Two status lamps sit on a circuit board under the top of a phone stand, one red and one green, 23 mm apart. This part brings the light of one lamp to the surface; each stand has two, so 120,000 a year.

Zero is the dome's outer face, on the lamp's axis. The hole through the dome is 2.4 mm across and countersunk. Inside, the dome has a flat seat 5 mm across at −2.3. The board's face is at −9.0, and the lamp on it fits within a 2 mm circle and is less than 1 mm high. Allow 0.3 mm for errors between seat and board.

It carries no load beyond a curious fingertip. It must stay in place once the board is screwed on, with no extra operation, and must not press on the lamp.

The part has to be clear and stay put between board and dome, so it is moulded in polycarbonate with a shoulder that traps it.

A pin 2.2 mm across passes through the hole with 0.1 mm of play all round and ends 0.3 mm below the dome's face. Below the shoulder a round skirt, 5 mm across, stands on the board and carries any push from a finger past the lamp. Its bore is 3 mm across and 5 mm deep, so the lamp has air on all sides and shines straight into the solid pin above.

The shoulder rests 0.3 mm under the seat. That gap takes up errors in height, and even when the pipe rises through it, the pin only comes flush. The mould parts and feeds at the shoulder, which leaves both light faces free of marks.

CAD program (build123d, mm):

```python
"""Light pipe. Its skirt stands on the key board round the lamp; its origin is in the shoulder that keeps it in the shell."""

import math
from build123d import *

WALL = 1.4
DRAFT = 0.7
TOP_Z = 71.5
PIPE_D = 2.4
PIPE_SEAT_Z = 69.2
PIPE_SKIRT_D = 5
PIPE_SKIRT_BORE = 3
KEY_PLAY = 0.3
BOARD_T = 1.2
KEY_BOARD_Z = 61.3
KEY_TOP = KEY_BOARD_Z + BOARD_T


def slope(angle):
    return math.tan(math.radians(angle))


def turned(points, axis=Axis.Z):
    """The solid of revolution of an outline (r, z) about Z, or (r, y) about Y."""
    with BuildPart() as body:
        with BuildSketch(Plane.XZ if axis == Axis.Z else Plane.XY):
            with BuildLine():
                Polyline(*points, close=True)
            make_face()
        revolve(axis=axis)
    return body.part


def post(d, root, tip):
    """A drafted boss or core pin on the Z axis, d across at its tip."""
    return turned([(0, root), (d / 2 + abs(tip - root) * slope(DRAFT), root), (d / 2, tip), (0, tip)])


shoulder_z = PIPE_SEAT_Z - KEY_PLAY
r, top, low = PIPE_D / 2 - 0.1, TOP_Z - KEY_PLAY - shoulder_z, KEY_TOP - shoulder_z
with BuildPart() as pipe:
    add(turned([(0, top), (r - 0.3, top), (r, top - 0.3), (r, 0), (0, 0)]))
    add(post(PIPE_SKIRT_D, 0, low))
    add(post(PIPE_SKIRT_BORE, low, -WALL), mode=Mode.SUBTRACT)

result = pipe.part
```
